Please design the moving half of a screw wire clamp; we use 4,000,000 a year. The datum is the screw's axis and the underside of a fixed copper bar, 3.3 mm wide and 1.6 mm thick, which passes through your part.

An M3 screw stands on the bar's top and cannot advance. Turning it must lift your part and press a wire against the bar's underside with 800 N. Wires run from 2.8 mm solid down to loose 0.2 mm strands. They come in along the bar from the outer side, over a sill 4.8 mm below the datum, and should not slip underneath your part.

The chamber keeps it from turning. It is 5.7 mm wide, centred on the bar, and runs from 9.1 mm below the datum to 8.8 mm above. Inward it gives 4.4 mm from the axis; outward 5.2 mm below the bar and 4.2 mm above. Cabinet air, −50 to 100 °C.

A sleeve folded from 0.9 mm steel DC01 strip surrounds bar and wire. It is 5.4 mm wide outside and 3.6 mm inside, with 6.7 mm of height: 4.9 mm for the wire, the bar, and 0.2 mm of play.

One layer holds under two turns of M3, so the ends overlap and both are tapped, for 3.6 turns. The flat between the bends is only 2.7 mm wide. Lugs standing into windows in the bends keep 0.65 mm of metal beside the thread. The inner layer's tongue lies in the outer layer's window.

The grooved floor, 5.6 mm long, sees about 540 MPa with its ends held, so the yoke is case-hardened, then zinc plated. Fully raised, the floor's bends meet the bar's edges and leave 0.11 mm, less than a strand.

A sloping tail reaches 1.8 mm below the floor to turn wires upward. At full lift it still leaves 2 mm above the sill.

The part in CadQuery (millimetres):

```python
"""Yoke: x along the wire towards the tail, z up the screw's axis from the underside of the floor.

The brief's datum, the bar's underside, lies at z = 5.8 when the yoke is open 4.9 mm for the wire.
"""

import math

import cadquery as cq

GROOVE_L, GROOVE_W, GROOVE_DEPTH, GROOVE_PITCH = 2.4, 0.4, 0.2, 1.2  # coined grooves that bite the wire
YOKE_GROOVES = 4
THREAD = 3
STRIP, BEND_R, CUT_R, ROOF_GAP = 0.9, 0.45, 0.3, 0.1
YOKE_L = 8
YOKE_H = 9.5
YOKE_W, TAIL_W = 5.4, 4.4
OUTER_ROOF = YOKE_H - STRIP
INNER_ROOF = OUTER_ROOF - ROOF_GAP - STRIP
CORNER = BEND_R + STRIP
FLAT = YOKE_W / 2 - CORNER
FLOOR_L, RELIEF_Z = 5.6, 2.9
PILOT_D, PILOT_Z = 3.6, 4.5
KEY_W, KEY_Z, TONGUE_W = 4, 7.55, 3.6  # window in the outer roof's bend, and the inner roof's tongue in it
WINDOW_W, WINDOW_Z = 2.7, 6.65  # window in the inner roof's bend
LUG_L, LUG_TAPER, SLIT_W, SLIT_R = 0.8, 0.3, 0.4, 0.2  # a flat lug in each window leaves metal beside the thread
TAIL_X, TAIL_ANGLE, TAIL_RAMP, TAIL_LEG = 2.85, 20, 0.92, 1


def outline(corners):
    """A sketch from corners, each rounded if it has a radius."""
    points = [c[:2] for c in corners]
    shape = cq.Sketch().polygon(points + points[:1])
    for x, y, r in (c for c in corners if len(c) == 3):
        shape = shape.vertices(cq.selectors.NearestToPointSelector((x, y, 0))).fillet(r).reset()
    return shape


def other_side(corners):
    return [(-x, *rest) for x, *rest in reversed(corners)]


def both_sides(corners):
    return corners + other_side(corners)


def window_corners(width, length):
    """A window of the yoke as it is punched round its lug, from the edge of the roof."""
    return both_sides([(width / 2 - SLIT_W - LUG_TAPER, LUG_L), (width / 2 - SLIT_W, 0, SLIT_R), (width / 2, 0, SLIT_R),
                       (width / 2, length, CUT_R)])


def on_bend(centre, radius, angle):
    """The point of a bend at an angle from its top."""
    a = math.radians(angle)
    return centre[0] + radius * math.sin(a), centre[1] + radius * math.cos(a)


side, end, root = YOKE_W / 2, YOKE_L / 2, FLOOR_L / 2
# The tail screens the gap under the rising yoke; it widens along its ramp
slope = math.radians(TAIL_ANGLE)
knee = (TAIL_X, -BEND_R)
heel = (knee[0] + TAIL_RAMP * math.cos(slope), knee[1] - TAIL_RAMP * math.sin(slope))
heel_mid = (TAIL_ANGLE + 90) / 2
ramp_start = on_bend(knee, BEND_R, TAIL_ANGLE)
tail = (
    cq.Workplane("XZ")
    .moveTo(root, 0)
    .lineTo(TAIL_X, 0)
    .threePointArc(on_bend(knee, BEND_R, TAIL_ANGLE / 2), ramp_start)
    .lineTo(*on_bend(heel, BEND_R, TAIL_ANGLE))
    .threePointArc(on_bend(heel, BEND_R, heel_mid), on_bend(heel, BEND_R, 90))
    .lineTo(heel[0] + BEND_R, heel[1] - TAIL_LEG)
    .lineTo(heel[0] + CORNER, heel[1] - TAIL_LEG)
    .lineTo(*on_bend(heel, CORNER, 90))
    .threePointArc(on_bend(heel, CORNER, heel_mid), on_bend(heel, CORNER, TAIL_ANGLE))
    .lineTo(*on_bend(knee, CORNER, TAIL_ANGLE))
    .threePointArc(on_bend(knee, CORNER, TAIL_ANGLE / 2), (TAIL_X, STRIP))
    .lineTo(root, STRIP)
    .close()
    .extrude(TAIL_W / 2, both=True)
)
ramp_plane = cq.Plane(
    origin=(ramp_start[0], 0, ramp_start[1]),
    xDir=(math.cos(slope), 0, -math.sin(slope)),
    normal=(math.sin(slope), 0, math.cos(slope)),
)
notch = (
    cq.Workplane(ramp_plane)
    .polyline([(-STRIP, FLAT), (0, FLAT), (TAIL_RAMP, TAIL_W / 2), (-STRIP, TAIL_W)])
    .close()
    .extrude(2 * STRIP, both=True)
)
tail = tail.cut(notch).cut(notch.mirror("XZ"))

# The strip, folded into a sleeve with a double roof
outside = [(FLAT, INNER_ROOF + STRIP), (-side, INNER_ROOF + STRIP, CORNER), (-side, 0, CORNER),
           (side, 0, CORNER), (side, YOKE_H, CORNER), (-side, YOKE_H)]
inside = [(-side, OUTER_ROOF), (side - STRIP, OUTER_ROOF, BEND_R), (side - STRIP, STRIP, BEND_R),
          (STRIP - side, STRIP, BEND_R), (STRIP - side, INNER_ROOF, BEND_R), (FLAT, INNER_ROOF)]
yoke = (
    cq.Workplane("YZ")
    .placeSketch(outline(outside + inside))
    .extrude(end, both=True)
    .edges("|Z")
    .edges(">Z")
    .chamfer(CUT_R)
)

# Reliefs at both ends of the floor
for relief in (
    [(root, 0), (end, 0), (end, RELIEF_Z), (root, CORNER)],
    [(-end, 0), (-root, 0), (-root, CORNER), (CUT_R - end, CORNER), (-end, CORNER + CUT_R)],
):
    yoke = yoke.cut(cq.Workplane("XZ").polyline(relief).close().extrude(side, both=True))

# A window in each roof's bend, into which a lug of the roof stands out flat
for turn, roof, sill, width in ((0, OUTER_ROOF, KEY_Z, KEY_W), (180, INNER_ROOF, WINDOW_Z, WINDOW_W)):
    window = (
        cq.Workplane("XZ", origin=(0, side, 0))
        .placeSketch(outline(both_sides([(width / 2, sill, CUT_R), (width / 2, roof + STRIP)])))
        .extrude(CORNER, both=True)
    )
    slit = (
        cq.Workplane("XY", origin=(0, FLAT, roof))
        .placeSketch(outline(window_corners(width, CORNER + BEND_R)))
        .extrude(STRIP)
    )
    lug = (
        cq.Workplane("XY", origin=(0, FLAT, roof))
        .box(width, LUG_L, STRIP, centered=(True, False, False))
        .cut(slit)
    )
    yoke = yoke.cut(window.rotate((0, 0, 0), (0, 0, 1), turn)).union(lug.rotate((0, 0, 0), (0, 0, 1), turn))

# The pilot hole
yoke = yoke.cut(cq.Workplane("XZ", origin=(0, side, PILOT_Z)).circle(PILOT_D / 2).extrude(STRIP))

# The inner roof's tongue, and the thread through both layers
yoke = yoke.union(
    cq.Workplane("XY", origin=(0, 0, INNER_ROOF)).box(TONGUE_W, side, STRIP, centered=(True, False, False))
)
yoke = yoke.cut(cq.Workplane("XY", origin=(0, 0, YOKE_H)).circle(THREAD / 2).extrude(-YOKE_H / 2))

# Grooves in the floor
grooves = (
    cq.Workplane("XY", origin=(0, 0, STRIP))
    .rarray(GROOVE_PITCH, GROOVE_PITCH, YOKE_GROOVES, 1)
    .rect(GROOVE_W, GROOVE_L)
    .extrude(-GROOVE_DEPTH)
)
yoke = yoke.cut(grooves).union(tail)

result = yoke
```
